The feet of a load-carrying exoskeleton have flat aluminium soles, which need grip on oily workshop floors.

Left sole's outline, with x outboard and y backward from the ankle, is drawn tight round these circles (x, y, radius):

- toe −98, −151, 42
- outrigger 47, −29, 10 and 47, 29, 10
- heel −124, 106, 42 and −136, 106, 42
- inner side −131, −64, 51 and −134, −153, 42

Where the outrigger meets the foot there are two hollows of radius 40, centred at −19, −79 and −37, 79. The right sole is the mirror image.

- The sole's underside is flat, screws flush, with five open windows up to 100 mm long. Dirt must not enter by them.
- Load on one foot: up to 2.2 kN, anywhere on the outline.
- Replaceable in the workshop. Ten a year.

Oil decides the material: nitrile rubber withstands it, where natural rubber swells. Ten a year do not pay for a moulded sole, so the tread is cut by laser from 5 mm sheet.

It follows the sole's whole outline, outrigger included. The load can come down anywhere, and a bare outrigger would slip just where it stands under the ankle. Spread over the sole's metal, more than 25,000 mm² without the windows, 2.2 kN presses with less than 0.1 MPa, which 5 mm of rubber bears easily.

The sheet has no openings, so it closes the sole's five windows against dirt. It has no screw holes either: it is glued to the flat underside, and a worn one is peeled off and replaced.

As the laser leaves it, both faces are plain. Turned over, the same piece fits the right foot, so one cutting file and one spare serve both.

A smooth sheet would miss the grip that the tread is there for, since it slides on a film of oil. So the walking face has grooves across the foot, 3 mm wide, 2 mm deep and one every 10 mm, open at the edges so that the oil can escape. A tyre groover cuts them once it is known which foot the piece is for, so the file and the plain spare still serve both. The model is the left foot's tread; the right foot's has its grooves in the other face. The glued face stays plain on both, as grooves there would let dirt in to the windows. The 3 mm of rubber left over the grooves keeps the windows closed, and the ribs between them press on the floor with less than 0.15 MPa.

The model, in CadQuery:

```python
"""Tread."""

import math
import cadquery as cq


def sin(degrees):
    return math.sin(math.radians(degrees))


def cos(degrees):
    return math.cos(math.radians(degrees))


TREAD = 5
GROOVE_WIDE, GROOVE_DEEP, GROOVES = 3, 2, range(-180, 141, 10)  # the y of each groove's middle; they let the oil out
FOOT_AT, TOE_OUT = (-123, -24), 3
FOOT_EDGE = [(18, -128, 42), (10, -40, 51), (6, 130, 42), (-6, 130, 42), (-10, -40, 51), (-18, -128, 42)]
OUTRIGGER = [(-19, -79, -40), (47, -29, 10), (47, 29, 10), (-37, 79, -40)]  # it runs into the sole in two wide hollows


def belt(circles):
    """A sketch drawn anticlockwise round circles (u, v, radius); a negative radius is a hollow."""
    headings = [math.degrees(math.atan2(b[1] - a[1], b[0] - a[0]) - math.asin((b[2] - a[2]) / math.dist(a[:2], b[:2])))
                for a, b in zip(circles, circles[1:] + circles[:1])]
    arcs = []
    for k, (u, v, r) in enumerate(circles):
        turn = (headings[k] - headings[k - 1]) % 360 - 360 * (r < 0)
        arcs.append([(u + r * sin(a), v - r * cos(a)) for a in (headings[k - 1], headings[k - 1] + turn / 2, headings[k])])
    sketch = cq.Workplane("XY").moveTo(*arcs[-1][2])
    for start, middle, end in arcs:
        sketch = sketch.lineTo(*start).threePointArc(middle, end)
    return sketch.close()


def on_foot(places):
    """From the footbed's own plan to that of the left ankle."""
    return [(FOOT_AT[0] + x * cos(TOE_OUT) - y * sin(TOE_OUT), FOOT_AT[1] + x * sin(TOE_OUT) + y * cos(TOE_OUT), *rest) for x, y, *rest in places]


def sole_outline(thickness):
    toe, _, *heel_and_inside = on_foot(FOOT_EDGE)
    return belt([toe, *OUTRIGGER, *heel_and_inside]).extrude(thickness)


def make_tread():
    """The left foot's, which walks on z = 0; the right foot's is the same sheet, grooved in the other face."""
    # each strip runs right across the foot and past its edges
    grooves = (
        cq.Workplane("XY")
        .pushPoints([(-50, y) for y in GROOVES])
        .rect(300, GROOVE_WIDE)
        .extrude(GROOVE_DEEP)
    )
    return sole_outline(TREAD).cut(grooves)


result = make_tread()
```
